We need the seal between the tub and the lid of a robotic mower's electronics box. It must keep out a water jet (IPX5) for years outdoors, and survive a dealer opening the box now and then.

The tub's rim has a groove 5 mm wide and 3 mm deep. It runs from 1 to 6 mm outside this outline, given as x, y and corner radius in mm, and mirrored about x = 0: (120, −408, 22), (150, −370, 22), (150, −110, 20), (180, −80, 20), (180, 70, 22), (160, 128, 22).

The lid closes flat on the rim. Its flange is plastic, only 3.5 mm thick, and its screws stand up to 124 mm apart, so it bows if the seal pushes hard. We build 5,000 a year.

The thin flange decides this part: the seal must fill its gap with little force. I use an endless round cord of soft silicone, 30 Shore A. A round section starts on a narrow line and pushes back gently, where a square one would load its whole width at once.

The cord is 4 mm thick in a 3 mm groove, a squeeze of 25%. That leaves some in hand where the flange bows between screws. Its section of 12.6 mm² fills about 85% of the groove, so the rubber has somewhere to go and the lid still closes onto the rim.

The cord follows the middle of the groove, 3.5 mm outside the outline, and is moulded to that shape, so it has no joint to leak and lies in the corners without being stretched. It is compression moulded with the parting line at half height, on its inner and outer sides. Flash then stays off the top and bottom, where it seals.

CAD program (CadQuery, mm):

```python
"""Rim gasket. An endless round cord of soft silicone, 30 Shore A, which the lid's flange squeezes with little bowing between its screws."""

import cadquery as cq

TUB_PLAN = [(120, -408, 22), (150, -370, 22), (150, -110, 20), (180, -80, 20), (180, 70, 22), (160, 128, 22)]
GROOVE_IN = 1
GROOVE_OUT = 6
GASKET_CORD = 4


def whole(corners):
    """An outline from the corners of its left half."""
    return [*corners, *((-c[0], *c[1:]) for c in reversed(corners) if c[0])]


def tub_outline(grow, z):
    corners = [(cq.Vector(x, y, z), radius) for x, y, radius in whole(TUB_PLAN)]
    outline = cq.Wire.makePolygon([point for point, _ in corners], close=True)
    for point, radius in corners:
        corner = min(outline.Vertices(), key=lambda v: (v.Center() - point).Length)
        outline = outline.fillet2D(radius, [corner])
    return outline.offset2D(grow, "arc")[0]


path = tub_outline((GROOVE_IN + GROOVE_OUT) / 2, GASKET_CORD / 2)
gasket = (
    cq.Workplane(cq.Plane(origin=path.startPoint(), xDir=(0, 0, 1), normal=path.tangentAt(0)))
    .moveTo(0, -GASKET_CORD / 2)
    .threePointArc((GASKET_CORD / 2, 0), (0, GASKET_CORD / 2))
    .close()
    .sweep(path)
    .mirror("XY", (0, 0, GASKET_CORD / 2), union=True)
)

result = gasket
```
